A robot's fingers are chains of links, closed by a cord and opened by an elastic. This is the repeating link, the same in every finger and thumb.

- Pin to pin: 29 mm. The pins are 3 mm across and 16 mm long, with grooves in the middle that grip whatever they are driven into.
- At its upper pin it meets a blade on the piece before it: 7 mm thick, 9 mm wide. That piece's body ends 9 mm above the pin. At its lower pin it must offer the same to the next.
- It curls by 70° toward the palm and must stop by itself when straight.
- Cord (0.5 mm) on the palm's side and elastic (1.5 mm) on the back, each 5.7 mm from the pins' line. The cord pulls with up to 9.3 N through a spring in the fingertip. If a digit is held fast until that spring is spent, the hand's servo can stall on its cord: 600 N mm on a drum radius of 6.25 mm gives 96 N in a finger, and on 2.75 mm 218 N in the thumb.
- Fingers lie 20.5 mm apart.
- Guests touch it, so no sharp edges.
- 1,080 a year.

Through its spring, the cord turns a straight joint with only 9.3 x 5.7 = 53 N mm. In a bent joint it spans the bend, up to 10 mm from the pin, so a stalled servo gives 218 x 10 = 2,180 N mm at most. If all of that bent the blade, it would see 2,180 / (7 x 9² / 6) = 23 MPa. Sintered PA12 breaks at about 45 MPa, so plastic will do. The shape has a fork, a blade, cross holes and two long bores. A mould would need several slides, which 1,080 links a year would hardly repay. I sinter it from PA12.

The body is 17 x 19 mm with 5 mm corners, and neighbouring fingers keep 1.5 mm between them. Two ears, 5.7 mm thick, stand round a 7.6 mm slot, which leaves the blade 0.3 mm on each side. The ears' holes are 3.4 mm and turn on the pin; the blade's is 3 mm and grips it.

The ears are round toward the palm, so the joint can curl. On the back they end in a flat heel, 8.8 mm above the pin. It meets the body before it, 9 mm away, and stops the finger at straight.

Cord and elastic run in 2.4 mm bores, which leave 1.6 mm of wall outside.

With only the body's long corners round, the rims of the ears, the heels, the slot and the body's lower end would be square, and guests touch them. So ears, heels and lower end are rounded by 1.2 mm, and the slot and the outer mouths of the pin's holes by 0.5 mm.

The slot's rims need a flat 7.6 + 2 x 0.5 = 8.6 mm wide. Corners of 5 mm leave 9 mm; the 6 mm corners of palm and fingertips would leave only 7 mm. At its corners the link therefore stands 0.4 mm out of those two.

The part in CadQuery (millimetres):

```python
"""Finger link."""

import cadquery as cq

CORD_BORE = 2.4
LINK, LINK_T, LINK_W, TONGUE_W, TONGUE_R, PIN_D, CORD_X = 29, 17, 19, 7, 4.5, 3, 5.7

JOINT_GAP = LINK_T / 2 + 0.5  # a link's body ends so far from a pin
SLOT_END = 1.5 - JOINT_GAP  # and the slot between its ears here


def tongue(z):
    """The blade at a pin, over which the elastic bends."""
    return (
        cq.Workplane("XZ", origin=(0, 0, z))
        .moveTo(-TONGUE_R, 0)
        .threePointArc((0, -TONGUE_R), (TONGUE_R, 0))
        .lineTo(TONGUE_R, JOINT_GAP + 1)
        .lineTo(-TONGUE_R, JOINT_GAP + 1)
        .close()
        .moveTo(0, 0)
        .circle(PIN_D / 2)
        .extrude(TONGUE_W / 2, both=True)
    )


def phalanx(long):
    """A finger link from its pin, with two ears round the tongue before it. Their flat heels stop it at straight."""
    body = (
        cq.Workplane("XY", origin=(0, 0, -long))
        .box(LINK_T, LINK_W, long + JOINT_GAP, centered=(True, True, False))
        .edges("|Z")
        .fillet(5)  # leaves a flat for the slot and its round rims
    )
    # flat over the heels, and round toward the palm
    outline = (
        cq.Workplane("XY")
        .box(99, 2 * LINK_W, 99)
        .edges("|Y")
        .fillet(12)
        .translate((LINK_T / 2 + 1 - 99 / 2, 0, JOINT_GAP - 0.2 - 99 / 2))
    )
    body = body.intersect(outline)
    body = body.edges("|Y").edges("<X").fillet(1.2)  # from the back, it runs on round the upper and the lower rim

    gap = (
        cq.Workplane("XY")
        .box(2 * LINK_T, TONGUE_W + 0.6, 40)
        .edges("|X")
        .fillet(1)
        .translate((0, 0, SLOT_END + 20))
    )
    pin = cq.Workplane("XZ").circle((PIN_D + 0.4) / 2).extrude(LINK_W / 2 + 1, both=True)
    body = body.cut(gap).cut(pin)

    slot = body.edges("|Y").filter(lambda e: abs(e.Center().z - SLOT_END) < 0.01)  # from its floor, it runs on up the ears
    mouths = body.edges().filter(lambda e: e.IsClosed() and abs(e.Center().y) > TONGUE_W)
    return body.newObject([*slot.vals(), *mouths.vals()]).fillet(0.5)


cords = cq.Workplane("XY").pushPoints([(-CORD_X, 0), (CORD_X, 0)]).circle(CORD_BORE / 2).extrude(-LINK)

result = phalanx(LINK - JOINT_GAP).union(tongue(-LINK)).cut(cords)
```
